Two equal bars, 62 mm apart, lie across a wall block and tie the gripper's jaws together. Datum: middle of the block's top for a 240 mm block, x toward the moving jaw, z up.

- Moving jaw's crank: 12 mm pivot pin at (162, 3); 12 mm stop pin at (156.8, 32.5); spring plunger with M12 x 1.5 thread at (121.5, 32.4).
- Fixed jaw: two 12 mm pins 60 mm apart at z 25. For a 240 mm block they sit at x -190 and -130. The jaw must move inward in three steps of 30 mm.

The side of a 240, 210, 180 or 150 mm block is at x 120; blocks of 230, 214, 200 and 175 mm put it between x 110 and 124. With 200 kg on the hook, the crank pulls each bar outward with 2.75 kN and upward with 0.49 kN at the pivot. The bars rest on the block when the jaws open. Outdoor use, 120 a year.

The crank's pivot lies almost level with the block's top, yet the bar must lie on the block. The bar is therefore straight underneath and drops a nose beside the block, down to z -15. The nose starts at x 144, 24 mm clear of a 240 mm block's face and 20 mm clear of a 214 mm block's, which comes nearest.

It is laser-cut from 6 mm S355, 46 mm high. Bending is worst at the fixed jaw's front pin: 490 N x 292 mm plus 2,750 N x 20 mm gives about 198 N m. With the direct pull that makes some 110 MPa.

Six holes at a 30 mm pitch take the jaw's two pins in four positions, with one hole free between them. All pin holes are reamed. The plunger screws straight into the plate, with four turns of thread. Corners are rounded for the mason's hands, and zinc plating keeps off rust from rain. Wet mortar is alkaline and eats zinc, so splashes must be washed off before they set.

The model, in CadQuery:

```python
"""Gripper bar. Lies on the block; its nose drops beside it to the jaw's pivot.

Drawn flat: x is the datum's x, y is the datum's z, and the thickness runs along z."""

import math
import cadquery as cq

SMALL_PIN_D = 12
BAR_H = 46
BAR_T = 6
BAR_BACK = -220
BAR_NOSE_R = 18
JAW_PIVOT = (162, 3)
STOP_R, STOP_ANGLE = 30, 100  # the stop pin, from the jaw's pivot
FIXED_JAW_AT, JAW_PITCH, JAW_HOLES = (-190, 25), 30, 6  # set for 240, 210, 180 or 150, it takes 230, 214, 200 and 175 too
LATCH_THREAD = 12
LATCH_R = 50
LATCH_ANGLE = 144


def polar(r, angle, centre=(0, 0)):
    return centre[0] + r * math.cos(math.radians(angle)), centre[1] + r * math.sin(math.radians(angle))


def plate(corners, thickness):
    """The plate through corners (x, y, radius)."""
    body = cq.Workplane("XY").polyline([c[:2] for c in corners]).close().extrude(thickness)
    for x, y, radius in corners:
        body = body.edges(cq.selectors.NearestToPointSelector((x, y, thickness / 2))).fillet(radius)
    return body


STOP_AT, LATCH_AT = polar(STOP_R, STOP_ANGLE, JAW_PIVOT), polar(LATCH_R, LATCH_ANGLE, JAW_PIVOT)
JAW_PIN_HOLES = [(FIXED_JAW_AT[0] + JAW_PITCH * k, FIXED_JAW_AT[1]) for k in range(JAW_HOLES)]

inner, outer, low = JAW_PIVOT[0] - BAR_NOSE_R, JAW_PIVOT[0] + BAR_NOSE_R, JAW_PIVOT[1] - BAR_NOSE_R
result = (
    plate([(BAR_BACK, 0, 10), (inner, 0, 4), (inner, low, 10), (outer, low, 16), (outer, BAR_H, 16), (BAR_BACK, BAR_H, 10)], BAR_T)
    .faces(">Z")
    .workplane(origin=(0, 0, BAR_T))
    .pushPoints([JAW_PIVOT, STOP_AT, *JAW_PIN_HOLES])
    .hole(SMALL_PIN_D)
    .faces(">Z")
    .workplane(origin=(0, 0, BAR_T))
    .pushPoints([LATCH_AT])
    .hole(LATCH_THREAD)
)
```
